Your part is the iron ring of an external rotor for a four-pole induction motor on 50 Hz, running at about 1,380 rpm.

Inside it stands the stator, 137 mm across, with 24 slots. The stator's iron lies between z 48 and z 123 from the fan's mounting face, and the bearings hold the two in line well enough for a gap of 0.5 mm. Around the ring comes a cast aluminium jacket, at least 3 mm thick. It is 188 mm across at z 48 and tapers, to leave the die, to 185.5 mm at z 123.

The same aluminium is cast through the ring to form the cage. It conducts at only about 13 MS/m, so the cage needs generous bars, and the melt must not get into the air gap. Torque is 10 N m running and 17 N m at starting, and should be smooth. We need 2,000 a year.

Laminations of 0.5 mm M400-50A, stamped and interlocked, keep the eddy currents down. The ring matches the stator's 75 mm length. Its 138 mm bore leaves a 0.5 mm gap, and 179.5 mm outside leaves 4.25 mm for the jacket at z 48 and 3 mm at z 123, just what the brief asks. The narrow end of the taper sets this size: 181 mm outside would leave 3.5 mm at z 48, but only 2.3 mm at z 123, 0.7 mm too little.

Poorly conducting aluminium wants thick bars, so there are 30 round holes of 8.5 mm on a 148 mm circle, 57 mm² each. Round holes fill easily. They are closed toward the air gap by a bridge of 0.75 mm. The bore is stamped undersize and finished after casting, so the bridge is thicker while it holds back the melt. Between neighbouring holes 7 mm of iron remains for the flux, and outside them 11.5 mm carries it from pole to pole.

To keep the torque smooth, the holes twist by 15° over the length, exactly one stator slot. Each bar then passes under a tooth gradually instead of all at once.

The part in build123d (millimetres):

```python
"""Rotor stack."""

from build123d import *

STATOR_D = 137
STACK_Z = 48
STACK_L = 75
AIR_GAP = 0.5
SLOTS = 24
ROTOR_D, BARS, BAR_D, BAR_CIRCLE, SKEW = 179.5, 30, 8.5, 148, 360 / SLOTS  # the outside leaves 3 mm of jacket at z 123
ROTOR_BORE = STATOR_D + 2 * AIR_GAP
UP = (Align.CENTER, Align.CENTER, Align.MIN)


def ring(outside, bore, height):
    with BuildPart() as part:
        Cylinder(outside / 2, height, align=UP)
        Hole(bore / 2)
    return part.part


bore = ROTOR_BORE

with BuildSketch() as slot:
    with Locations((BAR_CIRCLE / 2, 0)):
        Circle(BAR_D / 2)
bar = Solid.extrude_linear_with_rotation(slot.face(), (0, 0, 0), (0, 0, STACK_L), SKEW)
with BuildPart() as stack:
    with Locations((0, 0, STACK_Z)):
        add(ring(ROTOR_D, bore, STACK_L))
        with PolarLocations(0, BARS):
            add(bar, mode=Mode.SUBTRACT)

result = stack.part
```
